A satellite antenna with a compass stands on a short mast above one arm of a drone, and this part holds the mast's foot. The arm is a hollow aluminium bar, 35 mm square with 13 mm corner radii; its axis is the datum. A strap closes round the bar from below, its edge 0.3 mm under the axis, and meets this part with M3 × 14 screws at 24.5 mm to either side. The arm must not be drilled. The mast is a 12 mm tube, 58 mm long, standing square to the arm. Tube and antenna weigh 41 g, and see rotor vibration and landings of 3 g. Along the arm, 78 mm is free between a rubber boot and a hinge. Rain and spray reach it; 1,000 are made a year.

Grip on the arm matters more than strength, since 41 g at 3 g is only 1.2 N. I mould the part in PA6-GF30 as half of a clamp, 16 mm wide and with a 3 mm wall, open toward the strap.

It stops 0.3 mm short of the arm's axis. With the strap's equal gap, 0.6 mm stays open between the halves, so the screws pull both onto the bar. The bore follows the bar's rounded top, but its flanks open by 4° toward the split, which lets the mould's halves shut on a slope. Raised hexagonal pockets on the ears keep a nut or a screw's head in place.

The mast's socket rises from the top, 16 mm deep with walls of about 2.5 mm. Its floor lies 22 mm above the arm's axis, which leaves 4.5 mm of plastic over the bar. The socket widens slightly upward for the mould, and the mast is bonded in, which fills that taper.

CAD program (CadQuery, mm):

```python
"""Mast base."""

import math
import cadquery as cq

DRAFT = 0.6  # moulded walls
POCKET_FLATS, POCKET_DEEP, POCKET_BOSS_D = 5.7, 2, 9.2  # hexagonal pockets keep M3 nuts from turning
STUB, STUB_R = 35, 13
TEE_EAR = 4
SPLIT = 0.3
MAST_D = 12
MAST_FOOT = 22
MAST_CLAMP_W, MAST_EAR, MAST_SOCKET = 16, 24.5, 38
MAST_EARS = [(0, MAST_EAR), (0, -MAST_EAR)]
MAST_RELIEF = 4  # degrees that the bore's flanks open toward the split, so that the mould's halves shut on a slope


def widen(length, angle=DRAFT):
    """How much a diameter or width changes over a length of draft."""
    return 2 * length * math.tan(math.radians(angle))


def peg(place, length, d, draft):
    """A round boss or hole, narrowing upward by the draft."""
    return cq.Workplane(obj=cq.Solid.makeCone(d / 2, (d - widen(length, draft)) / 2, length, cq.Vector(*place)))


def mast_bore():
    """The stub's section in (y, z), with flanks that run off its corner radii at a slant."""
    centre, slant = STUB / 2 - STUB_R, math.radians(MAST_RELIEF)
    foot, top = (
        centre + STUB_R / math.cos(slant) + (centre - z) * math.tan(slant) for z in (0, STUB / 2)
    )
    corners = [(foot, 0), (top, STUB / 2), (-top, STUB / 2), (-foot, 0), (foot, 0)]
    return cq.Sketch().polygon(corners).vertices(">Y").fillet(STUB_R)


socket = True

half = (
    cq.Workplane("XY")
    .box(2 * MAST_CLAMP_W, STUB + 6, STUB + 6)
    .edges("|X")
    .fillet(STUB_R + 3)
)
half = half.intersect(
    cq.Workplane("XY", origin=(0, 0, SPLIT))
    .rect(MAST_CLAMP_W, STUB + 2 * 2.95)
    .extrude(30 - SPLIT, taper=1)
)

# ears, with a boss and a nut pocket on each
ears = cq.Sketch().rect(12, 2 * (MAST_EAR + 5)).vertices().fillet(4)
half = half.union(
    cq.Workplane("XY", origin=(0, 0, SPLIT))
    .placeSketch(ears)
    .extrude(TEE_EAR + 0.5 - SPLIT, taper=1)
)
for x, y in MAST_EARS:
    half = half.union(peg((x, y, SPLIT), TEE_EAR + 0.5 + POCKET_DEEP - SPLIT, POCKET_BOSS_D, 1))
half = half.cut(
    cq.Workplane(cq.Plane(origin=(0, 0, TEE_EAR + 0.5), xDir=(0, 1, 0), normal=(0, 0, 1)))
    .pushPoints([(MAST_EAR, 0), (-MAST_EAR, 0)])
    .polygon(6, POCKET_FLATS / math.cos(math.radians(30)))
    .extrude(12, taper=-1)
)

if socket:
    half = half.union(peg((0, 0, 14), MAST_SOCKET - 14, MAST_D + 5.5, DRAFT))
    half = half.cut(peg((0, 0, MAST_FOOT), MAST_SOCKET - MAST_FOOT, MAST_D + 0.05, -0.52))

half = half.cut(cq.Workplane("YZ").placeSketch(mast_bore()).extrude(MAST_CLAMP_W, both=True))
half = half.cut(cq.Workplane("XY").pushPoints(MAST_EARS).circle(3.3 / 2).extrude(6))

result = half
```
